We need the upper plate of a spraying drone's centre frame, 300 a year. Six arm clamps, 45 mm high, stand between it and a similar plate below. Measured from the centre, the clamps lie at 0°, 60° and so on. Each is held by four M4 bolts, at 90 and 150 mm along the arm and 25 mm to either side.

At full thrust each arm brings 242 N m of upward bending into its clamp, all six at once.

A hexagonal hatch cover, 143 mm across flats with 8 mm corner radii and its flats facing the arms, must drop into the middle. Six M3 posts for the canopy stand on top, 110 mm out and midway between the arms. The canopy is twelve-sided, with flats facing the arms, and leaves 163 mm from the centre to each flat. Expect spray and washing.

The two plates work as a pair. With their mid-planes 47.5 mm apart, 242 N m becomes 5.1 kN of push in this plate. Shared by four bolts in 2.5 mm sheet, that is 1.27 kN/(4 x 2.5) = 127 MPa at each hole if friction carries nothing. 7075-T6 bears that easily, and anodising protects it from the spray.

The outline is twelve-sided, 162 mm from centre to flat, so it follows the canopy with 1 mm to spare and leaves 9.8 mm of metal outside the outer bolt holes. The hatch opening is 144 mm across flats, which gives the cover 0.5 mm all round. The cover therefore carries none of the arms' load; the 90 mm wide ring round it does.

Everything is a flat outline with through holes, so the plate is routed from sheet in one setting: 24 holes of 4.5 mm and six of 3.4 mm.

The model, in build123d:

```python
"""Top plate."""

import math
from build123d import *

def sin(angle):
    return math.sin(math.radians(angle))


def cos(angle):
    return math.cos(math.radians(angle))


def polar(radius, angle):
    return radius * cos(angle), radius * sin(angle)


CLEAR = {3: 3.4, 4: 4.5, 5: 5.5, 6: 6.6}
ARMS = range(6)
ARM_STEP = 60
PLATE_T = 2.5
PLATE_APOTHEM, PLATE_CORNER = 162, 8
HATCH_APOTHEM = 72
BETWEEN_ARMS = [ARM_STEP * k + 30 for k in ARMS]
CANOPY_POSTS = [polar(110, a) for a in BETWEEN_ARMS]
CLAMP_RADII = (90, 150)
CLAMP_BOLT_Y = 25


def rounded_polygon(apothem, sides, corner):
    with BuildSketch() as outline:
        RegularPolygon(apothem, sides, major_radius=False, rotation=180 / sides)
        fillet(outline.vertices(), corner)
    return outline.sketch


def clamp_bolts():
    return [(r * cos(a) - y * sin(a), r * sin(a) + y * cos(a))
            for a in range(0, 360, ARM_STEP) for r in CLAMP_RADII for y in (CLAMP_BOLT_Y, -CLAMP_BOLT_Y)]


def plate_outline():
    return rounded_polygon(PLATE_APOTHEM, 12, PLATE_CORNER)


with BuildPart() as plate:
    extrude(plate_outline(), PLATE_T)
    extrude(rounded_polygon(HATCH_APOTHEM, 6, PLATE_CORNER), PLATE_T, mode=Mode.SUBTRACT)
    with Locations(*clamp_bolts()):
        Hole(CLEAR[4] / 2)
    with Locations(*CANOPY_POSTS):
        Hole(CLEAR[3] / 2)

result = plate.part
```
